When the sewer raises the presser foot, a cam lifts a block, and the block lifts a bracket that is clamped to the presser bar. This is the block. Datum: the bar's axis, with x towards the cam and y towards the front cover. The bar is 6.32 mm in diameter and vertical; the block must slide freely on it and drop back by its own weight. The cam turns about an axis parallel to y at x 12, is 3 mm thick, and starts just in front of the arm's machined face at y 3.5. The cover's inner face is at y 10. The block must not turn on the bar. Travel is 6.5 mm, and the load from the bracket reaches 45 N, centred on the bar. Up to 18 mm of height is free. The place is oiled now and then. 20,000 a year.

The cam pushes to one side of the bar, 20 mm away as the lift begins at the nose's tip and 12 mm at its end, so the block tries to tilt and jam. Length on the bar prevents that. At 16 mm high, the tilting couple loads the bore's ends with up to 20/16 of the lift. With a friction of 0.15 at both ends, 2 x 0.15 x 20/16 = 0.38 of the lift is lost. Half the height would lose 0.75.

A nose reaches out to x 20, over the cam. It is 6.3 mm wide and slides between the arm's face and the cover with 0.1 mm on each side, which keeps the block from turning. Round the bar the body is 11 mm wide, leaving 2.3 mm of wall.

The outline is the same at every height, so sintered steel suits it: one pressing, then the bore reamed to 6.35 mm for 0.03 mm of play. There is no screw or spring. Gravity returns the block, and the flat underside is the cam's track.

The part in FreeCAD (millimetres):

```python
"""Lifting block."""

import math

import FreeCAD as App
import Part
from FreeCAD import Vector

NEEDLE_Y = 244
FACE_Y = 254
BAR_D = 6.35
LIFTER_Y = 247.5
BLOCK_T = 16


def fillet_corners(block, radius, *corners):
    edges = [
        e for e in block.Edges
        if any(all(math.hypot(v.X - x, v.Y - y) < 1e-5 for v in e.Vertexes) for x, y in corners)
    ]
    return block.makeFillet(radius, edges)


def nosed_block(nose, height):
    near, far = LIFTER_Y - NEEDLE_Y + 0.1, FACE_Y - NEEDLE_Y - 0.1
    # the nose slides between the arm and the face plate
    points = [(-5.5, -5.5), (5.5, -5.5), (5.5, near), (nose, near), (nose, far), (-5.5, far)]
    outline = Part.makePolygon([Vector(x, y, 0) for x, y in points + points[:1]])
    block = Part.Face(outline).extrude(Vector(0, 0, height))
    block = fillet_corners(block, 5, (-5.5, -5.5), (5.5, -5.5))
    block = fillet_corners(block, 0.5, (5.5, near))
    block = fillet_corners(block, 1, (nose, near), (nose, far))
    return fillet_corners(block, 2, (-5.5, far))


def make_lifting_block():  # long enough not to cock on the bar
    bore = Part.makeCylinder(BAR_D / 2, BLOCK_T + 2, Vector(0, 0, -1))
    return nosed_block(20, BLOCK_T).cut(bore)


result = make_lifting_block()
Part.show(result)
```
